Two jaws of a toy reacher share one pivot; this is the lower half of the inner one. Datum: pivot axis, z = 0 the joint plane, jaw shut, x towards the tip, arm on −y.

- Post: 8 mm thick at z = 0, widening 0.5° a side downwards. The jaw turns 43° on it.
- The outer jaw's cheeks, 38 mm across, leave z = −6.95 to 6.95 free. Between them, its arm keeps 19.4 mm from the axis.
- A flat drive plate, 3 mm thick about z = 0, works round the post within 17.4 mm of the pivot. It comes in from the handle, 30° either side of that direction with the jaw open and up to 69° from about half shut on.
- It pushes a 3 x 10 mm steel pin of this jaw, centred on z = 0, 13 mm out at 111.5°, with up to 75 N.
- The outer jaw's own 3 mm pin crosses this hub 13 mm out. Seen from this jaw, it sweeps from −111.5° to −25.5°.
- The upper half brings sockets 4.7 mm wide, 1.8 mm deep, at (20, −19.7) and (65.7, −25.8), for 2.2 mm tapping screws.
- A soft pad's neck, 3 mm long and 9 mm high, enters the tip at x = 79.7, between y = −2.4 and −3.6.
- Shut, the two jaws must leave room for a 40 mm ball.

Yearly need: 200,000.

With a moving plate inside and cheeks outside, the hub becomes a hollow drum. It is 38 mm across, and this half is 6.7 mm deep, which leaves 0.25 mm to the cheek. The inner radius of 17.8 mm clears the plate. A slit 1.75 mm deep in the rim lets the plate in. It spans 172°: the plate's 69° to either side, the 21.5° that the jaw still turns from half shut on, and some room to spare.

The outer jaw's pin has to pass right through, so the drum's floor has a curved window 4 mm wide. It covers the 86° sweep with 2° to spare at each end.

This jaw's own pin stands in a blind socket, held over about 2.6 mm. Half of 75 N there is 5 MPa, modest for ABS. A central sleeve runs on the post with 0.3 mm of play on the diameter.

Drum and arm are one injection moulding, with 1.2 mm walls and a straight draw. Bosses 1.8 mm proud of the joint locate the upper half and take its screws.

The model, in FreeCAD:

```python
"""Right jaw body, drawn with its arm on +y and its floor upwards; the last lines mirror it to -y and below z = 0."""

import FreeCAD as App
import Part
from FreeCAD import Vector
from math import atan2, degrees, radians, sqrt, tan

WALL = 1.2
RIB = 1.0  # at its free edge, the thinnest that fills safely
DRAFT = 1.0
PIN_DRAFT = 0.5  # ribs, pins and bores
PLAY = 0.25  # between faces that slide
SEAT_PLAY = 0.15  # round pieces in their seats; also the sleeve's play on the post, a side
END_PLAY = 0.4  # at the ends of pieces that are cut to length
LEAD_IN = 0.3
SMALLEST_R, ROOF_R = 0.6, 0.35  # inside corners, upright and under a roof
PILOT_D, PILOT_BOSS_D = 1.8, 4.4
SPIGOT_H = 1.8  # each pilot boss stands this far over the seam, in a socket under the well
POST_D = 8
JAW_SWING = 43
JAW_ROOT_Y, JAW_TIP_Y = 1, 2.4
JAW_BACK = [(86.5, JAW_TIP_Y), (70.7, 31.2), (33.2, 41.8), (-2, 15)]  # tip, elbow, heel, and on into the hub
JAW_BITE_AT, JAW_BITE_R = (49.1, -4.3), 27.6
JAW_H, JAW_TAPER = 11.6, 2.3  # half thickness at the pivot; the faces close in towards the tip by this angle
JAW_CORNER, JAW_EDGE, JAW_RIM_W, JAW_RIM_H = 1.2, 0.6, 1.5, 0.3
JAW_SCREWS = [(20, 19.7), (65.7, 25.8)]
HUB_R = 19
HUB_GAP = 0.4
DRUM_H = 6.7
CHEEK_H = 12
SLEEVE_D = POST_D + 3
DRUM_SLIT, DRUM_PASSAGE = (80, 252), (16, 60)  # angles of the yoke's slit, and of the opening into the arm
PIN_D, PIN_R, PIN_LEAD, PIN_SOCKET_D = 3, 13, JAW_SWING / 2, 6.4  # drive pins; open, they stand PIN_LEAD degrees ahead of the pivot
SHORT_PIN_L = 10
PIN_ANGLE = PIN_LEAD - 90 - JAW_SWING
DRUM_WINDOW = (-PIN_ANGLE - 2 * JAW_SWING - 2, -PIN_ANGLE + 2)  # the other jaw's pin sweeps twice the swing
PAD_X = 80.7
PAD_NECK, PAD_ROOT_X = (3, 9), -1  # (length, height) and place of the T root's neck
YOKE_H = 1.5

ORIGIN, UP, DOWN = Vector(0, 0, 0), Vector(0, 0, 1), Vector(0, 0, -1)


def lean(height, angle=DRAFT):
    return height * tan(radians(angle))


def post_d(z):
    return POST_D - 2 * lean(z, PIN_DRAFT)


def prism(corners, radius, z0, z1, angle=DRAFT):
    """The outline round these corners' centres at z0, drafted in towards z1; a negative angle flares it."""
    top_radius = radius - lean(z1 - z0, angle)

    def slope(point, normal):
        return Part.LineSegment(point + normal * radius + UP * z0, point + normal * top_radius + UP * z1).toShape()

    afters = [point for point, centre in corners[1:] + corners[:1]]
    normals = []  # outward, at both ends of each side
    for (point, centre), after in zip(corners, afters):
        if centre is None:
            normal = (after - point).cross(UP).normalize()
            normals.append((normal, normal))
        else:
            normals.append(((centre - point).normalize(), (centre - after).normalize()))

    sides = []
    for i, (point, centre) in enumerate(corners):
        come, (go, end) = normals[i - 1][1], normals[i]
        sides.append(slope(point, come).revolve(point, UP, degrees(come.getAngle(go))))
        if centre is None:
            sides.append(slope(point, go).extrude(afters[i] - point))
        else:
            sides.append(slope(point, go).revolve(centre, DOWN, degrees(go.getAngle(end))))
    ends = []
    for z in (z0, z1):
        rim = [e for side in sides for e in side.Edges if abs(e.CenterOfMass.z - z) < 1e-6]
        ends.append(Part.Face(Part.Wire(rim)))
    solid = Part.Solid(Part.Shell(sides + ends))
    if solid.Volume < 0:
        solid.reverse()
    return solid


def block(x0, x1, y0, y1, z0, z1, angle=DRAFT):
    """A rectangle at z0, drafted in towards z1; a negative angle flares it."""
    wires = []
    for z, inset in ((z0, 0), (z1, lean(z1 - z0, angle))):
        a, b, c, d = x0 + inset, x1 - inset, y0 + inset, y1 - inset
        wires.append(Part.makePolygon([Vector(a, c, z), Vector(b, c, z), Vector(b, d, z), Vector(a, d, z), Vector(a, c, z)]))
    return Part.makeLoft(wires, True, True)


def rib(x0, x1, y0, y1, z0, z1):
    """A rib that hangs from a shell's roof down to z0."""
    return block(x0, x1, y0, y1, z0, z1, -PIN_DRAFT)


def tie(start, end, top, foot, width=RIB):
    """A rib between two points, which hangs down to its foot."""
    run = Vector(*end) - Vector(*start)
    bar = rib(0, run.Length, -width / 2, width / 2, foot, top)
    return bar.rotated(ORIGIN, UP, degrees(atan2(run.y, run.x))).translated(Vector(*start))


def turned(*steps):
    """A round feature about z, from its (diameter, z) upwards."""
    points = [Vector(0, 0, steps[0][1])] + [Vector(d / 2, 0, z) for d, z in steps] + [Vector(0, 0, steps[-1][1])]
    return Part.Face(Part.makePolygon(points + points[:1])).revolve(ORIGIN, UP, 360)


def peg(d, z0, z1, angle=DRAFT):
    """A drafted cylinder, d across at z0; a negative angle flares it."""
    return turned((d, z0), (d - 2 * lean(z1 - z0, angle), z1))


def sector(r0, r1, angles, top):
    """A sector of a ring that stands on z = 0, drafted in towards its top."""
    solid = peg(2 * r1, 0, top).cut(peg(2 * r0, 0, top, -DRAFT))
    for angle, y, tilt in ((angles[0], 0, -DRAFT), (angles[1], -50, DRAFT)):
        side = Part.makeBox(100, 50, 100, Vector(-50, y, -50))
        solid = solid.common(side.rotated(ORIGIN, Vector(1, 0, 0), tilt).rotated(ORIGIN, UP, angle))
    return solid


def jaw_outline(inset=0, hub_r=HUB_R + HUB_GAP, corner=SMALLEST_R):
    """Angular outside, round inside, and hollowed for the hub.

    It gives the centres of the rounded corners, anticlockwise, each with the centre of the arc that follows it,
    or None where a straight side follows.
    """
    deep = inset + corner
    bite = Vector(JAW_BITE_AT[0], JAW_BITE_AT[1], 0)
    hub_r, bite_r = hub_r + deep, JAW_BITE_R + deep
    root_y, tip_y = JAW_ROOT_Y + deep, JAW_TIP_Y + deep

    root_x0 = sqrt(hub_r ** 2 - root_y ** 2)
    root_x1 = bite.x - sqrt(bite_r ** 2 - (root_y - bite.y) ** 2)
    if root_x0 < root_x1:
        corners = [(Vector(root_x0, root_y, 0), None), (Vector(root_x1, root_y, 0), bite)]
    else:  # the hub's hollow meets the bite
        span = bite.Length
        along = (hub_r ** 2 - bite_r ** 2 + span ** 2) / (2 * span)
        way = bite * (1 / span)
        corners = [(way * along + UP.cross(way) * sqrt(hub_r ** 2 - along ** 2), bite)]
    corners.append((Vector(bite.x + sqrt(bite_r ** 2 - (tip_y - bite.y) ** 2), tip_y, 0), None))

    back = [Vector(x, y, 0) for x, y in JAW_BACK]
    for before, point, after in zip([Vector(bite.x, JAW_TIP_Y, 0)] + back, back, back[1:]):
        come, go = (point - before).normalize(), (after - point).normalize()
        corners.append((point + UP.cross(come + go) * (deep / (1 + come.dot(go))), None))
    heel = corners[-1][0]
    run = heel.dot(go)
    corners.append((heel - go * (run + sqrt(run ** 2 - heel.dot(heel) + hub_r ** 2)), ORIGIN))
    return corners


def over_jaw_face(depth=0):
    """All that lies over the jaw's face, or over a plane this far below it."""
    space = Part.makeBox(200, 200, 50, Vector(-100, -100, 0))
    return space.rotated(ORIGIN, Vector(0, 1, 0), JAW_TAPER).translated(Vector(0, 0, JAW_H - depth))


def arm_body(inset=0):
    """A jaw's arm, which runs a little into the hub, or what lies this far inside its skin."""
    if inset:
        body = prism(jaw_outline(inset), SMALLEST_R, 0, JAW_H)
    else:
        body = prism(jaw_outline(0, HUB_R - WALL / 2, JAW_CORNER), JAW_CORNER, 0, JAW_H)
    body = body.cut(over_jaw_face(inset + JAW_RIM_H if inset else 0)).Solids[0]
    face = max(body.Faces, key=lambda f: f.CenterOfMass.z)
    return body.makeFillet(ROOF_R if inset else JAW_EDGE, face.Edges)


def pad_slot():
    x, (length, height) = PAD_X + PAD_ROOT_X, PAD_NECK
    return block(x - (length + SEAT_PLAY) / 2, x + (length + SEAT_PLAY) / 2, JAW_TIP_Y - 1, JAW_TIP_Y + WALL + 1, 0, (height + SEAT_PLAY) / 2)


def arm_shell():
    shell = arm_body().cut(arm_body(WALL))
    # A sunken panel leaves a rim round the face
    panel = prism(jaw_outline(JAW_RIM_W), SMALLEST_R, JAW_H / 2, JAW_H, -DRAFT)
    shell = shell.cut(panel.common(over_jaw_face(JAW_RIM_H)))
    return shell.cut(pad_slot())


def add_pilot_bosses(body, places, top, spigot=SPIGOT_H):
    """Plain side: a boss that stands over the seam, cored down to the roof for the screw."""
    boss = turned((PILOT_BOSS_D - 2 * LEAD_IN, -spigot), (PILOT_BOSS_D, LEAD_IN - spigot), (PILOT_BOSS_D + 2 * lean(top + spigot, PIN_DRAFT), top))
    pilot = turned((PILOT_D + 2 * LEAD_IN, -spigot), (PILOT_D, LEAD_IN - spigot), (PILOT_D - 2 * lean(top + spigot, PIN_DRAFT), top))
    for x, y in places:
        body = body.fuse(boss.translated(Vector(x, y, 0)).cut(over_jaw_face(WALL / 2 + JAW_RIM_H)))
        body = body.cut(pilot.translated(Vector(x, y, 0)).cut(over_jaw_face(WALL + JAW_RIM_H)))
    return body.removeSplitter()


def on_pin_circle(shape, angle=PIN_ANGLE):
    return shape.translated(Vector(PIN_R, 0, 0)).rotated(ORIGIN, UP, angle)


def add_jaw_fastening(body, under, roof, pin_l):
    """The screws' bosses, and the blind socket for one end of the drive pin, with two ribs to the hub's rim."""
    floor, socket = pin_l / 2 + END_PLAY, PIN_D + SEAT_PLAY
    mouth, reach = socket + 2 * lean(floor - under, PIN_DRAFT), HUB_R - PIN_R - WALL
    body = add_pilot_bosses(body, JAW_SCREWS, JAW_H)
    body = body.fuse(on_pin_circle(peg(PIN_SOCKET_D, under, roof + WALL / 2, -PIN_DRAFT)))
    for side in (1, -1):
        body = body.fuse(on_pin_circle(tie((0, 0), (reach, side * reach), roof + WALL / 2, under)))
    body = body.removeSplitter()
    return body.cut(on_pin_circle(turned((mouth + 2 * LEAD_IN, under), (mouth, under + LEAD_IN), (socket, floor))))


def hub_bore(z0, z1):
    """It follows the post's draft."""
    d0, d1 = post_d(-z0) + 2 * SEAT_PLAY, post_d(-z1) + 2 * SEAT_PLAY
    return turned((d0, z0), (d1, z1 - LEAD_IN), (d1 + 2 * LEAD_IN, z1))


def drum_openings():
    """The slit that the yoke comes in by, and the way from the drum into the arm."""
    return [sector(HUB_R - 2 * WALL, HUB_R + HUB_GAP, DRUM_SLIT, YOKE_H + PLAY),
            sector(HUB_R - 2 * WALL, HUB_R + 2 * WALL, DRUM_PASSAGE, DRUM_H - WALL)]


def drum_window(z0, z1):
    """A round-ended slot along the pin circle."""
    start, end = DRUM_WINDOW
    r = PIN_D / 2 + 2 * PLAY
    centre = Vector(0, 0, z0)
    start_at, end_at = [App.Rotation(UP, angle).multVec(Vector(PIN_R, 0, 0)) + centre for angle in DRUM_WINDOW]
    outline = Part.Wire([
        Part.makeCircle(PIN_R + r, centre, UP, start, end),
        Part.makeCircle(r, end_at, UP, end, end + 180),
        Part.makeCircle(PIN_R - r, centre, UP, start, end),
        Part.makeCircle(r, start_at, UP, start - 180, start),
    ])
    return Part.Face(outline).extrude(Vector(0, 0, z1 - z0))


roof, under = DRUM_H - WALL, YOKE_H + PLAY
half = arm_shell()
half = half.cut(peg(2 * (HUB_R + HUB_GAP), DRUM_H, CHEEK_H, -DRAFT))
drum = peg(2 * HUB_R, 0, DRUM_H).cut(peg(2 * (HUB_R - WALL), 0, roof))
half = half.fuse(drum).removeSplitter()
for opening in drum_openings():
    half = half.cut(opening)
half = half.cut(drum_window(roof, DRUM_H))
half = half.fuse(peg(SLEEVE_D, under, roof, -DRAFT)).removeSplitter()
half = half.cut(hub_bore(under, DRUM_H))
half = add_jaw_fastening(half, under, roof, SHORT_PIN_L).removeSplitter()
half = half.mirror(ORIGIN, Vector(0, 1, 0))
half = half.mirror(ORIGIN, UP)

result = half
Part.show(result)
```
